Oil flows inward at 90 l/min through a hydraulic filter element whose paper pack, 82 mm in diameter, needs guarding from hands and from the inlet jet. Design the guard that surrounds it, with at least 25% open area. Measured from its lower end, it stands on six small pads centred on an 84.8 mm circle, inside a cap skirt of 87.4 mm bore that reaches up to 5.7 mm. Epoxy fills that skirt to 4 mm. At the top it is bonded over another cap's skirt, 84.5 mm outside, which runs from 180.2 mm to 188.2 mm, where that cap's corner starts to round. It may carry 120 N end to end in oil at up to 95 °C, and should be light. We make 30,000 a year.

The guard needs many small openings and little strength, so it is a tube of 0.6 mm galvanised steel, perforated flat, rolled and butt-welded. At 86 mm outside, its 84.8 mm bore slides over the upper skirt with 0.15 mm a side for the adhesive film. Its length is 188.2 mm, up to the cap's corner.

The holes are 3 mm at 5 mm staggered pitch, which leaves 2 mm webs, wider than the sheet is thick. There are 40 rows of 52, so 2,080 holes open 29% of the wall. Even if only two fifths of the section carries the 120 N, the stress is about 2 MPa.

Plain bands are left where the tube is joined. The first row is centred 6.7 mm up, so its holes clear the epoxy by 1.2 mm. The last holes end 3 mm below the upper skirt. The seam keeps 5.4 mm to the nearest hole centres.

CAD program (CadQuery, mm):

```python
"""Jacket."""

from math import cos, degrees, pi, radians
import cadquery as cq

LENGTH = 204.5  # over both caps
STEP_H = 10
CAP_T = 0.8
JACKET_D, JACKET_T = 86, 0.6
JACKET_HOLES = dict(d=3, pitch=5, per_row=52, rows=40, first=6.7)
OUTLET_T = 0.6
OUTLET_BEND = 1.4
CORNER_R = OUTLET_BEND + OUTLET_T
WALL = 2.5
PAD_H = 1
FLANGE_Z = STEP_H + CAP_T
CORE_Z = FLANGE_Z + WALL
JACKET_Z = CORE_Z + PAD_H
JACKET_L = LENGTH - CORNER_R - JACKET_Z


def ring(d, t, height):
    return cq.Workplane("XY").circle(d / 2).circle(d / 2 - t).extrude(height)


def perforation(girth, pitch, per_row, **_):
    """From the seam, which keeps a plain margin, to the first hole; and from one staggered row to the next."""
    return (girth - (per_row - 0.5) * pitch) / 2, pitch * cos(radians(30))


d = JACKET_D
length = JACKET_L
t = JACKET_T
holes = JACKET_HOLES

r = (d - t) / 2
margin, row = perforation(2 * pi * r, **holes)
start, end = holes["first"] - row / 2, holes["first"] + (holes["rows"] - 0.5) * row

punch = cq.Workplane("YZ", origin=(r - 1.5 * t, 0, 0)).circle(holes["d"] / 2).extrude(3 * t)
punches = [
    punch.rotate((0, 0, 0), (0, 0, 1), -degrees((margin + k * holes["pitch"] / 2) / r))
    .translate((0, 0, (k % 2 + 0.5) * row))
    .val()
    for k in range(2 * holes["per_row"])
]
band = ring(d, t, 2 * row).cut(cq.Compound.makeCompound(punches)).solids()

tube = ring(d, t, start)
for k in range(0, holes["rows"], 2):
    tube = tube.add(band.translate((0, 0, start + k * row)))
tube = tube.add(ring(d, t, length - end).translate((0, 0, end)))

result = tube.combine(clean=False)
```
